Body of a take-apart toy robot, standing on a workbench. Heights are from the bench, widths from the middle.
- Bench: two 16 mm screws with 23.5 mm heads, 88.5 mm to each side, in slots 30.6 mm wide, 3 mm deep and 0.9 mm longer each way. Two screw heads stand 7.5 mm high at 36 mm.
- Shoulders, 90 mm up: a 19 mm journal with a 16 mm thread, and inside a nut with a 34 mm square flange, 3 mm thick, and a 21 mm sleeve. A tongue under the flange ends in a latch, 7 mm wide and 2.8 mm high, whose ledge lies 32 mm below the axis.
- Arms: their rims run at 66 mm, and their hubs end at 59 mm, 23 mm across. From 73 mm outward the hub has 36 ridges, between radii 12.1 and 13 mm. The torso must hold each arm against 0.06 N m.
- Head: a 30 mm neck with a 28 mm waist and 0.65 mm ribs every 11.25°. Its bead begins 26 mm below the socket's top, which is at 115.5 mm. It must click round, and pull off below 40 N.
- A child's 1 N m on any screw.

Two joints here need springs, so I make them part of the body: one PP moulding with 2.2 mm walls, open below, with a slide for each shoulder.

At each shoulder the journal enters a counterbore and clamps a 2.2 mm wall to the nut. The nut's flange runs in a T-slot, whose lips take the driver's push. Two leaves, 1.8 x 10 mm, reach out to 77 mm and click in the hub's ridges. They stand opposite each other, so their forces cancel, and lie 0.15 mm slack at rest, so they don't creep.

The neck turns in a 30.5 mm ring. Below it hang four fingers, 10 mm wide and 17 mm long, with three teeth each. The bead lifts them by 0.9 mm, a strain of 1.5 x 1.8 x 0.9 / 17.3² = 0.8%, which PP stands every time.

Round tabs with gussets reach out to the bench screws. Their spigots stand in the seats, and their holes are slots too.

The model, in build123d:

```python
"""Torso."""

import math
from functools import cache
from build123d import *

WALL, RIB = 2.2, 1.4
DRAFT, BORE_DRAFT = 1, 0.6
LEAD_IN = 0.6
FINGER_SLACK, PAWL_SLACK = 0.1, 0.15  # under a detent's tooth at rest, so that no plastic spring stays bent
THREAD_D = 16
THREAD_PLAY = 0.7
HOLE_D = THREAD_D + THREAD_PLAY
JOURNAL_D = 19
JOURNAL_PLAY = 0.4
NUT_T = 3
NUT_PLAY = 0.2
NUT_W = 34  # the shoulder nut's flange is too large for the 31.7 small-parts cylinder of EN 71-1
LATCH_W = 8
LATCH_H = 2.8
SHOULDER_LATCH_AT = 32
SEAT_DEPTH = 3
TAB_Y = 88.5
BELT_L, BELT_W, BELT_H, BELT_R, BELT_EDGE, BELT_DRAFT = 124.5, 128, 27, 4.5, 2.5, 2.5
CHEST = (58, 1.9, 114, 110, 44)  # half depth at the bench, draft, height, radii of crown and shoulder
SHIRT = (56, 2.5, 109, 100, 47)  # the same between the straps
TORSO_Y, TORSO_DRAFT, TORSO_EDGE = 61.5, 1.3, 3.5
SHIRT_Y, SHIRT_Z, SHIRT_DRAFT, STRAP_EDGE = 28.3, 69, 3, 1
NECKLINE_R, NECKLINE_H = 40.5, 0.8
BUCKLE_Y, BUCKLE_W = 44.5, 24
BUCKLE = ((40, 98), (48.5, 98), (54.5, 82), (55, 70), (40, 70))
CHANNEL_W, CHANNEL_Y, CHANNEL_Z, CHANNEL_DRAFT, SHOULDER_Z = 22, 52.5, 80, 2.5, 90
ARM_SEAT_Y, ARM_SEAT_D, JOURNAL_SEAT_Y, SHOULDER_NUT_Y, NUT_LIP = 59, 24, 51.2, 49, 3.5
PAWL_IN, PAWL_T, PAWL_W, PAWL_END = 13.1, 1.8, 10, 77  # two pawls click in each arm's hub and hold about 0.14 N m
TAB_R, TAB_T, TAB_RIM, TAB_ROOT_R, TAB_SEAT_D, TAB_FLOOR = 19, 3, 1, 10, 26, 0.5
GUSSET_H, GUSSET_T = 13, 1.8
SPIGOT_D = 30
TAB_FLOAT = 0.9
NECK_D, NECK_PLAY, SOCKET_L, SOCKET_TOP = 30, 0.5, 26, 115.5
FINGER_W, FINGER_T, FINGER_TEETH = 10, 1.8, 3  # four fingers click in the neck's flutes and hold 0.1 to 0.2 N m
BEAD_H = 1
NECK_CLICK = 360 / 32
NECK_RIB_H = 0.65
ARM_Y = 66
FLUTES, FLUTE_R, FLUTE_DEPTH, FLUTE_LAND, FLUTE_START = 36, 12.1, 0.9, 0.2, 7  # round the hub; they hold a tool in spite of its play
SIDES = (1, -1)
RIGHT = Location(Plane.XZ)  # a screw's frame on the robot's right: +Z outward, +Y up
ABOUT_FACE = Rot(0, 0, 180)  # carries it over to the left
WAIST_R = NECK_D / 2 - BEAD_H
FINGER_R = WAIST_R + NECK_RIB_H + FINGER_SLACK
FINGER_ROOT = SHIRT[2] - WALL
TAB_ROOT_T = TAB_T + TAB_RIM + 0.1


def tan(degrees):
    return math.tan(math.radians(degrees))


def end_edges(part, axis, which=-1):
    """The outline of the last (or first) face along an axis."""
    return part.faces().sort_by(axis)[which].outer_wire().edges()


def turned(*profile):
    """A solid about Z through points (r, z), closed along the axis."""
    with BuildPart() as solid:
        with BuildSketch(Plane.YZ):
            Polygon((0, profile[0][1]), *profile, (0, profile[-1][1]), align=None)
        revolve(axis=Axis.Z)
    return solid.part


def tapered(d, z0, z1, draft=DRAFT):
    """A round boss or pin, d across at z0, that narrows toward z1."""
    return turned((d / 2, z0), (d / 2 - abs(z1 - z0) * tan(draft), z1))


def seat(d, slot, top, bottom):
    """A drafted counterbore or pad, d across at its top; with slot it is that much longer to each side along Y."""
    with BuildPart() as solid:
        with BuildSketch(Plane.XY.offset(top)):
            SlotCenterToCenter(2 * slot, d, rotation=90) if slot else Circle(d / 2)
        extrude(amount=bottom - top, taper=3)
    return solid.part


def torso_profile(sizes, inset):
    """The torso seen from the side: drafted walls, round shoulders and a crown."""
    half, draft, height, crown, shoulder = sizes
    with BuildSketch(Plane.XZ) as profile:
        with Locations((0, height - crown)):
            Circle(crown - inset)
        Trapezoid(2 * (half - inset), 2 * height, 90 - draft, align=(Align.CENTER, Align.MIN), mode=Mode.INTERSECT)
        fillet([v for v in profile.vertices() if v.Y > 2 * BELT_H and abs(v.X) > 1], shoulder - inset)
    return profile.sketch


def channels(inset):
    """The channel over each shoulder."""
    top = CHEST[2] + 1
    with BuildPart() as pair:
        with BuildSketch(Plane.XY.offset(top)):
            floor = CHANNEL_Y - (top - SHOULDER_Z) * tan(CHANNEL_DRAFT)
            with Locations(*[(0, s * (floor + CHANNEL_W / 2)) for s in SIDES]):
                RectangleRounded(CHANNEL_W + 2 * inset, CHANNEL_W + 2 * inset, 2 + inset)
        extrude(amount=CHANNEL_Z - inset - top, taper=CHANNEL_DRAFT)
    return pair.part


@cache
def torso_body(inset=0.0):
    """Dungarees with belt, straps, shirt and shoulder channels, or the room inset inside them."""
    height = CHEST[2]
    with BuildPart() as belt:
        with BuildSketch():
            RectangleRounded(BELT_L - 2 * inset, BELT_W - 2 * inset, BELT_R - inset)
        extrude(amount=BELT_H - inset, taper=BELT_DRAFT)
        fillet(end_edges(belt, Axis.Z), max(BELT_EDGE - inset, 0.5))
    with BuildPart() as recess:
        with BuildSketch(Plane.YZ):
            with Locations((0, SHIRT_Z - inset)):
                narrow = SHIRT_Y + inset
                wide = narrow + height * tan(SHIRT_DRAFT)
                Polygon((-narrow, 0), (narrow, 0), (wide, height), (-wide, height), align=None)
        extrude(amount=BELT_L, both=True)
        extrude(torso_profile(SHIRT, inset), amount=TORSO_Y, both=True, mode=Mode.SUBTRACT)
    with BuildPart() as body:
        extrude(torso_profile(CHEST, inset), amount=BELT_W, both=True)
        with BuildSketch(Plane.YZ):
            Trapezoid(2 * (TORSO_Y - inset), 2 * height, 90 - TORSO_DRAFT, align=(Align.CENTER, Align.MIN))
        extrude(amount=BELT_L, both=True, mode=Mode.INTERSECT)
        flanks = body.faces().sort_by(Axis.Y)
        fillet([e for e in flanks[0].edges() + flanks[-1].edges() if e.center().Z > 1], TORSO_EDGE - inset)
        add(belt.part)
        for hollow in (recess.part, channels(inset)):
            add(hollow, mode=Mode.SUBTRACT)
            if not inset:
                fillet(body.edges(Select.NEW), STRAP_EDGE)
    return body.part


def buckles(inset=0.0):
    """A buckle on the front of each strap, or the rooms inset behind them."""
    with BuildPart() as pair:
        with BuildSketch(Plane.XZ):
            with Locations((-inset, -inset)):
                Polygon(*BUCKLE, align=None)
        extrude(amount=BELT_W, both=True)
        with BuildSketch(Plane.XY.offset(SHIRT_Z - WALL)):
            with Locations(*[(0, s * BUCKLE_Y) for s in SIDES]):
                Rectangle(BELT_L, BUCKLE_W - 2 * inset)
        extrude(amount=CHEST[2] - SHIRT_Z, taper=DRAFT, mode=Mode.INTERSECT)
    return pair.part


def torso_tabs():
    """Two round-ended tabs with round roots and a raised rim, which gussets carry up to the belt."""
    with BuildPart() as gusset:
        with BuildSketch(Plane.YZ):
            with BuildLine():
                toe, top = (BELT_W / 2 + GUSSET_H, TAB_T + TAB_RIM - 0.2), (BELT_W / 2 - 1, TAB_T + GUSSET_H)
                Polyline(top, (top[0], 1), (toe[0], 1), toe)
                RadiusArc(toe, top, 1.4 * GUSSET_H)
            make_face()
        extrude(amount=GUSSET_T, both=True)
        with BuildSketch():
            Rectangle(GUSSET_T, 2 * TAB_Y)
        extrude(amount=BELT_H, taper=DRAFT, mode=Mode.INTERSECT)
    with BuildPart() as tabs:
        with BuildSketch() as plan:
            SlotCenterToCenter(2 * TAB_Y, 2 * TAB_R, rotation=90)
            Rectangle(BELT_L - 4 * BELT_R, BELT_W - 0.6)
            fillet([v for v in plan.vertices() if abs(v.X) < 2 * TAB_R and abs(v.Y) < TAB_Y - 1], TAB_ROOT_R)
        extrude(amount=TAB_T + TAB_RIM, taper=3)
        fillet([e for e in end_edges(tabs, Axis.Z) if abs(e.center().X) < 2 * TAB_R or abs(e.center().Y) > BELT_W / 2 - 1], TAB_RIM)
        with BuildSketch(Plane.XY.offset(TAB_T + TAB_RIM)):
            SlotCenterToCenter(2 * TAB_Y, 2 * (TAB_R - WALL), rotation=90)
        extrude(amount=-TAB_RIM, taper=30, mode=Mode.SUBTRACT)
        with BuildSketch(Plane.YZ):  # the floor rises to the rim's height under the pawls, where the slide stands on it
            half = ((TAB_Y, TAB_T - 0.1), (PAWL_END + 1, TAB_ROOT_T), (BELT_W / 2 - 1, TAB_ROOT_T + (PAWL_END + 2 - BELT_W / 2) * tan(BORE_DRAFT)))
            Polygon(*half, *[(-y, z) for y, z in reversed(half)], align=None)
        extrude(amount=TAB_R - WALL + 0.3, both=True)
        with Locations(*[Location((s * (TAB_R - WALL / 2 - 0.2), 0, 0), (0, 0, turn)) for s in SIDES for turn in (0, 180)]):
            add(gusset.part)
    return tabs.part


def shoulder_openings():
    """In the right shoulder screw's frame, z from the robot's middle: the arm's flat seat, the journal's counterbore,
    the hole for the thread, and the window for the nut's latch"""
    r = (JOURNAL_D + JOURNAL_PLAY) / 2
    with BuildPart() as openings:
        add(turned((ARM_SEAT_D / 2 + 0.1, TORSO_Y), (ARM_SEAT_D / 2, ARM_SEAT_Y), (r + 0.1, ARM_SEAT_Y), (r - 0.03, JOURNAL_SEAT_Y),
                   (HOLE_D / 2 + 0.05, JOURNAL_SEAT_Y), (HOLE_D / 2, SHOULDER_NUT_Y - 0.5)))
        with BuildSketch(Plane.XY.offset(TORSO_Y - 2 * WALL)):
            with Locations((0, -SHOULDER_LATCH_AT)):
                Rectangle(LATCH_W, LATCH_H + 0.7, align=(Align.CENTER, Align.MIN))
        extrude(amount=2 * WALL, taper=-BORE_DRAFT)
    return openings.part


def pawls():
    """In the same frame: two leaves that stand out of the torso, each with a tooth that lies slack in a flute of the arm's hub.
    They press opposite ways, so that the screw feels nothing of them"""
    root = ARM_SEAT_Y - 0.5
    length, drafted = PAWL_END - root, (ARM_Y + FLUTE_START - root) * tan(BORE_DRAFT)
    run, high = FLUTE_R * math.pi / FLUTES - FLUTE_LAND / 2, PAWL_IN - FLUTE_R + 0.2
    crest, foot = FLUTE_R + PAWL_SLACK - drafted, FLUTE_LAND / 2 + high * run / FLUTE_DEPTH
    with BuildPart() as pawl:
        with BuildSketch(Plane.XY.offset(root)):
            with Locations((PAWL_IN - drafted, 0)):
                RectangleRounded(PAWL_T + 2 * drafted, PAWL_W, 0.7, align=(Align.MIN, Align.CENTER))
        extrude(amount=length, taper=BORE_DRAFT)
        chamfer(end_edges(pawl, Axis.Z), 0.4)
    with BuildPart() as tooth:
        with BuildSketch(Plane.XY.offset(root)):
            Polygon((crest, -FLUTE_LAND / 2), (crest + high, -foot), (crest + high, foot), (crest, FLUTE_LAND / 2), align=None)
        extrude(amount=length - 0.4, dir=(tan(BORE_DRAFT), 0, 1))
        add(turned((PAWL_IN + 0.3, PAWL_END), (FLUTE_R - 0.5, PAWL_END - 2)), mode=Mode.SUBTRACT)
        add(pawl.part)
    return [tooth.part, ABOUT_FACE * tooth.part]


def nut_slot():
    """Behind the right shoulder: a pad for the nut's flange, a lipped rib along each of its edges, and a stop above it"""
    high, slope = CHEST[2] - SHOULDER_Z, tan(BORE_DRAFT)
    edge, back = NUT_W / 2 + NUT_PLAY + (NUT_W / 2 - high) * slope, SHOULDER_NUT_Y - NUT_T - NUT_PLAY + (high - NUT_W / 2) * slope
    thick, lip = 1.3 + 2 * (high + NUT_W / 2) * slope, NUT_W / 2 - NUT_LIP
    with BuildPart() as slot:
        with BuildSketch(Plane.XY.offset(CHEST[2])):
            with Locations((0, high * slope - SHOULDER_NUT_Y)):
                Rectangle(CHANNEL_W + 1, TORSO_Y - SHOULDER_NUT_Y, align=(Align.CENTER, Align.MAX))
        extrude(amount=CHANNEL_Z - WALL - CHEST[2], taper=BORE_DRAFT)
        add(channels(WALL / 2), mode=Mode.SUBTRACT)
        for s in SIDES:
            with BuildSketch(Plane.XY.offset(CHEST[2])):
                Polygon(*[(s * x, -y) for x, y in ((edge, TORSO_Y), (edge, back), (lip, back), (lip, back - thick), (edge + thick, back - thick),
                                                   (edge + thick, TORSO_Y))][::-s], align=None)
            extrude(amount=-high - NUT_W / 2, taper=BORE_DRAFT)
        with BuildSketch(Plane.XY.offset(CHEST[2])):
            with Locations((0, -SHOULDER_NUT_Y)):
                Rectangle(RIB, 2 * NUT_T)
        extrude(amount=NUT_W / 2 + NUT_PLAY - high, taper=BORE_DRAFT)
        add(torso_body(WALL / 2), mode=Mode.INTERSECT)
    return slot.part


def socket_gaps():
    """They part the lower end of the neck's socket into four fingers"""
    foot, corner = SOCKET_TOP - SOCKET_L, (FINGER_W + NECK_D / 2) / 2
    with BuildPart() as gaps:
        with BuildSketch(Plane.XY.offset(foot - 1)):
            with GridLocations(2 * corner, 2 * corner, 2, 2):
                Rectangle(NECK_D / 2, NECK_D / 2)
        extrude(amount=FINGER_ROOT - foot + 1, taper=DRAFT)
        Cylinder(FINGER_R - 0.5, 3 * SOCKET_TOP, mode=Mode.SUBTRACT)
    return gaps.part


def neck_tooth(way):
    """The section of a rib on the neck (way 1) or of a tooth on a finger (way -1), about the middle of its foot"""
    run, sunk = WAIST_R * math.radians(NECK_CLICK) / 2 - FLUTE_LAND, 0.3
    foot = FLUTE_LAND / 2 + run * (1 + sunk / NECK_RIB_H)
    with BuildSketch() as tooth:
        Polygon((-sunk, -foot), (NECK_RIB_H, -FLUTE_LAND / 2), (NECK_RIB_H, FLUTE_LAND / 2), (-sunk, foot), align=None, rotation=90 - 90 * way)
    return tooth.sketch


def finger_teeth():
    """The teeth of the four fingers, which run out toward the roots"""
    foot = SOCKET_TOP - SOCKET_L
    with BuildPart() as tooth:
        with BuildSketch(Plane.XY.offset(foot)):
            with Locations((FINGER_R, 0)):
                add(neck_tooth(-1))
        lean = Vector((NECK_D + NECK_PLAY) / 2 - WAIST_R, 0, FINGER_ROOT - foot)
        extrude(amount=lean.length, dir=lean.normalized())
    return [Rot(0, 0, 90 * finger + NECK_CLICK * (k - FINGER_TEETH // 2)) * tooth.part for finger in range(4) for k in range(FINGER_TEETH)]


roof, foot, bore = SHIRT[2] - WALL / 2, SOCKET_TOP - SOCKET_L, (NECK_D + NECK_PLAY) / 2
shoulders = [turn * Pos(0, 0, SHOULDER_Z) * RIGHT for turn in (Location(), ABOUT_FACE)]
with BuildPart() as neckline:
    extrude(torso_profile(SHIRT, -NECKLINE_H), amount=SHIRT_Y + 4, both=True)
    add(tapered(2 * NECKLINE_R + 2, SHIRT_Z, SOCKET_TOP, 2), mode=Mode.INTERSECT)
with BuildPart() as socket:  # a ring that guides the neck, and four fingers that spring over its bead
    r = NECK_D / 2 + WALL
    add(turned((r, SOCKET_TOP), (r + 0.2, roof), (bore + FINGER_T, roof), (FINGER_R + FINGER_T, foot)))
    add(socket_gaps(), mode=Mode.SUBTRACT)
with BuildPart() as torso:
    add(torso_body())
    add(neckline.part)
    add(buckles())
    add(torso_tabs())
    add([torso_body(WALL), buckles(WALL)], mode=Mode.SUBTRACT)
    add(socket.part)
    add(turned((bore + 1.1, SOCKET_TOP + 0.5), (bore, SOCKET_TOP - LEAD_IN), (bore - 0.1, FINGER_ROOT), (FINGER_R - 0.02, foot - 1)),
        mode=Mode.SUBTRACT)
    add(finger_teeth())
    slot = nut_slot()
    add([slot, ABOUT_FACE * slot])
    with Locations(*shoulders):
        add(shoulder_openings(), mode=Mode.SUBTRACT)
        add(pawls())
    with Locations(*[(0, s * TAB_Y) for s in SIDES]):
        add(turned((SPIGOT_D / 2, 0.5), (SPIGOT_D / 2 - 0.15, 1 - SEAT_DEPTH), (SPIGOT_D / 2 - 1, -SEAT_DEPTH)))
        add(turned((TAB_SEAT_D / 2 + 0.05, TAB_T + 2), (TAB_SEAT_D / 2 - 0.2, TAB_FLOOR)), mode=Mode.SUBTRACT)
        add(seat(HOLE_D + 0.5, TAB_FLOAT, TAB_FLOOR + 0.5, -SEAT_DEPTH - 0.5), mode=Mode.SUBTRACT)

result = torso.part
```
